This plate closes the rear of a robot's forearm and carries three motors in a column. Each has a 130 square flange with its corners rounded to 14, a 110 spigot and four M8 on 145, weighs 11 kg, is 270 long and gives up to 26 N·m.

Datum is the plate's centre, on the forearm's axis, y along the column:
- Forearm: M8 threads at (±112, ±90) and (±112, ±240), pin holes 10 at (±112, 0), opening 196 × 544.
- Middle motor at (0, 0), fixed on the outer face. It drives a shaft on the axis, so it must be located closely.
- Outer motors at (0, ±180), on slides 184 × 164 that lie against the inner face. Each moves 9 toward the centre and 3 away to tension its belt, and is clamped by four M8 at ±80, ±40 from its motor's centre.

Belts are fitted by hand through the middle hole. IP65; 150 a year.

Three motors on one flat face call for a plate, and 20 mm of 6061-T6 gives enough thread for M8 screws without inserts. It is laser-cut, so windows and outline cost little more than a plain blank; then it is drilled, tapped and chamfered.

Apart from the pin holes, only the middle seat needs a close size. It is cut at 106 and milled to 110.06, so the spigot slides in. One round and one diamond pin in reamed holes bring the plate back to the same place after a repair.

The outer motors pass through windows 131 wide and 143 high, which leave half a millimetre beside the flange and room for the full 12 mm of travel. Slots 9 wide let the clamping screws follow. The slides overlap the windows at both ends of their travel, so sealant can close the joint. Between the middle seat and each window a bridge of about 50 mm remains.

The part in build123d (millimetres):

```python
"""Motor plate. Its inner face lies at z 0, its outer face at z 20."""

import math
from collections import namedtuple
from build123d import *

Bolts = namedtuple("Bolts", "d points grip length")
Key = namedtuple("Key", "w h length sunk")
Motor = namedtuple("Motor", "side length spigot shaft shaft_length key bolts")


def ring(circle, count):
    """Evenly spaced points on a pitch circle, astride the x axis."""
    return [polar(circle / 2, 360 * (k + 0.5) / count) for k in range(count)]


def polar(r, angle, x=0, y=0):
    return x + r * math.cos(math.radians(angle)), y + r * math.sin(math.radians(angle))


def grid(w, h, x=0, y=0):
    return list(dict.fromkeys((x + i * w / 2, y + j * h / 2) for i, j in ((-1, -1), (1, -1), (1, 1), (-1, 1))))


NOTCH_DEPTH = 2
STOCK = 3
LEAD_IN = 0.5
SLIP_FIT = 0.06
PITCH = {3: 0.5, 4: 0.7, 5: 0.8, 6: 1, 8: 1.25, 10: 1.5, 12: 1.75, 16: 2, 20: 2.5, 24: 3}
CLEARANCE = {3: 3.4, 4: 4.5, 5: 5.5, 6: 6.6, 8: 9, 10: 11, 12: 13.5, 16: 17.5, 20: 22, 24: 25}
WASHERS = {8: (8.4, 16, 1.6), 12: (13, 24, 2.5)}  # ISO 7089, 300 HV
DOWEL_D = 10
DOWEL_LENGTH = 20
SEAL_LEAD = 4
SEAL_LEAD_ANGLE = 20
WRIST_MOTOR = Motor(130, 270, 110, 24, 50, Key(8, 7, 28, 4), Bolts(8, ring(145, 4), 14, 30))
MOTOR_PITCH = 180
MOTOR_SLIDE = (-9, 3)  # the outer motors slide toward the centre to take their belts, and a draw screw in the forearm's wall pulls each out to tighten it
REAR_FLANGE = [(75, 245, 52), (0, 250, 52), (-75, 245, 52), (-75, -245, 52), (0, -250, 52), (75, -245, 52)]
PLATE_THICK = 20
PLATE_BOLTS, PLATE_DOWELS = Bolts(8, grid(224, 180) + grid(224, 480), PLATE_THICK, 35), grid(224, 0)
SLIDE_BOLTS = Bolts(8, grid(160, 80), PLATE_THICK + WASHERS[8][2], 35)
ADD, CUT = Mode.ADD, Mode.SUBTRACT
WAYS = {"+X": (1, 0, 0), "-X": (-1, 0, 0), "+Y": (0, 1, 0), "-Y": (0, -1, 0), "+Z": (0, 0, 1), "-Z": (0, 0, -1)}
Facing = namedtuple("Facing", "plane circles open stock", defaults=(0, STOCK))
Seat = namedtuple("Seat", "plane d depth open", defaults=(0,))
Holes = namedtuple("Holes", "plane points d depth tap tap_depth pitch ream flat", defaults=(0, 0, 0, False, False))
Spigot = namedtuple("Spigot", "plane d depth")
Groove = namedtuple("Groove", "plane d start width")
SealLead = namedtuple("SealLead", "plane d")
Notch = namedtuple("Notch", "plane length")


def face_at(way, x=0, y=0, z=0):
    """A work plane through a point, looking that way."""
    return Plane((x, y, z), (0, 1, 0) if "X" in way else (1, 0, 0), WAYS[way])


def disc(d, x=0, y=0):
    return Face(Wire.make_circle(d / 2, Plane((x, y, 0))))


def outline(points, r=0):
    face = Face(Wire.make_polygon([(x, y, 0) for x, y in points]))
    face = face if face.normal_at().Z > 0 else Face(Wire.make_polygon([(x, y, 0) for x, y in points[::-1]]))
    return face.fillet_2d(r, face.vertices()) if r else face


def hull(circles, grow=0):
    """The face inside a band laid anticlockwise round circles (x, y, r)."""
    circles = [(x, y, r + grow) for x, y, r in circles]
    if len(circles) == 1:
        return disc(2 * circles[0][2], *circles[0][:2])
    pairs = list(zip(circles, circles[1:] + circles[:1]))
    normals = [math.degrees(math.atan2(b[1] - a[1], b[0] - a[0]) - math.acos((a[2] - b[2]) / math.dist(a[:2], b[:2]))) for a, b in pairs]
    edges = []
    for (a, b), before, after in zip(pairs, normals[-1:] + normals, normals):
        arc = [polar(a[2], t, *a[:2]) for t in (before, before + (after - before) % 360 / 2, after)]
        edges += [Edge.make_three_point_arc(*arc), Edge.make_line(arc[2], polar(b[2], after, *b[:2]))]
    return Face(Wire(edges))


def rounds(points, r):
    return [(x, y, r) for x, y in points]


def pad(sketch, plane, height, taper=0, mode=ADD):
    return extrude(plane * sketch, height, dir=plane.z_dir, taper=taper, mode=mode)


def spin(profile, plane=Plane.XY, mode=ADD):
    """Revolves (radius, height) points about the plane's normal."""
    return revolve(plane * (Plane.XZ * outline(profile)), Axis(plane.origin, plane.z_dir), mode=mode)


def clear(plane, bolts, depth=None):
    return Holes(plane, bolts.points, CLEARANCE[bolts.d], depth or bolts.grip + 1)


def tapped(plane, bolts, through=0, pitches=PITCH):
    pitch = pitches[bolts.d]
    thread = math.ceil((through or bolts.length - bolts.grip) + 2 * pitch)
    return Holes(plane, bolts.points, round(bolts.d - pitch, 2), math.ceil(thread + 2 * pitch), bolts.d, thread, pitch)


def dowelled(plane, points):
    return Holes(plane, points, DOWEL_D, DOWEL_LENGTH / 2 + 1, ream=True)


def machine(*features):
    """Cuts faces, seats and spigots with their lead-in, grooves in seats, notches, and hole patterns."""
    drills = []
    for f in features:
        if isinstance(f, Facing):
            pad(hull(f.circles), f.plane, f.stock + 6, mode=CUT)
        elif isinstance(f, Seat):
            spin([(0, -f.depth), (f.d / 2, -f.depth), (f.d / 2, -LEAD_IN), (f.d / 2 + 2 * LEAD_IN, LEAD_IN), (0, LEAD_IN)], f.plane, CUT)
        elif isinstance(f, Spigot):
            spin([(f.d / 2 + 18, -f.depth), (f.d / 2, -f.depth), (f.d / 2, -LEAD_IN), (f.d / 2 - 2 * LEAD_IN, LEAD_IN), (f.d / 2 + 18, LEAD_IN)], f.plane, CUT)
        elif isinstance(f, Groove):
            pad(disc(f.d), f.plane.offset(f.start), f.width, mode=CUT)
        elif isinstance(f, SealLead):
            spin([(0, 0), (0, -SEAL_LEAD), *seal_cone(f.d)], f.plane, CUT)
        elif isinstance(f, Notch):
            vee = [(0, -NOTCH_DEPTH), (NOTCH_DEPTH + 1, 1), (-NOTCH_DEPTH - 1, 1)]
            pad(outline(vee), Plane(f.plane.origin, f.plane.y_dir, f.plane.x_dir), f.length, mode=CUT)
            spin([*vee[:2], (0, 1)], f.plane, CUT)
        else:
            wall = [(f.d / 2, -f.tap_depth), (f.tap / 2, -f.tap_depth), (f.tap / 2, 1)] if f.tap else [(f.d / 2, 1)]
            drill = Solid.revolve(Plane.XZ * outline([(0, 1), (0, -f.depth), (f.d / 2, -f.depth), *wall]), 360, Axis.Z)
            drills += [f.plane.location * Pos(x, y) * drill for x, y in f.points]
    if drills:
        add(drills, mode=CUT)


def seal_cone(d):
    """(radius, height) from the bore out to its mouth."""
    return [(d / 2, -SEAL_LEAD), (d / 2 + SEAL_LEAD * math.tan(math.radians(SEAL_LEAD_ANGLE)), 0)]


PLATE_TOP, ROUGH_SEAT = face_at("+Z", z=PLATE_THICK), WRIST_MOTOR.spigot - 4


def wrist_motor_seat():
    return [Seat(PLATE_TOP, WRIST_MOTOR.spigot + SLIP_FIT, PLATE_THICK + 0.5, ROUGH_SEAT), tapped(PLATE_TOP, WRIST_MOTOR.bolts, PLATE_THICK)]


def motor_plate_outline():
    """The outer motors reach through windows to their slides."""
    slack, tight = MOTOR_SLIDE
    windows = [outline(grid(WRIST_MOTOR.side + 1, WRIST_MOTOR.side + 1 + tight - slack, 0, side * (MOTOR_PITCH + (slack + tight) / 2)), 12) for side in (-1, 1)]
    return (hull(REAR_FLANGE) - [disc(ROUGH_SEAT), *windows]).faces()[0]


def slide_slots():
    return [rounds([(x, y + side * (MOTOR_PITCH + end)) for end in MOTOR_SLIDE], CLEARANCE[SLIDE_BOLTS.d] / 2) for side in (-1, 1) for x, y in SLIDE_BOLTS.points]


def motor_plate_cuts():
    return [*wrist_motor_seat(), clear(PLATE_TOP, PLATE_BOLTS), dowelled(PLATE_TOP, PLATE_DOWELS)._replace(depth=PLATE_THICK + 1)]


with BuildPart() as plate:
    pad(motor_plate_outline(), Plane.XY, PLATE_THICK)
    for slot in slide_slots():
        pad(hull(slot), Plane.XY, PLATE_THICK, mode=CUT)
    machine(*motor_plate_cuts())

result = plate.part
```
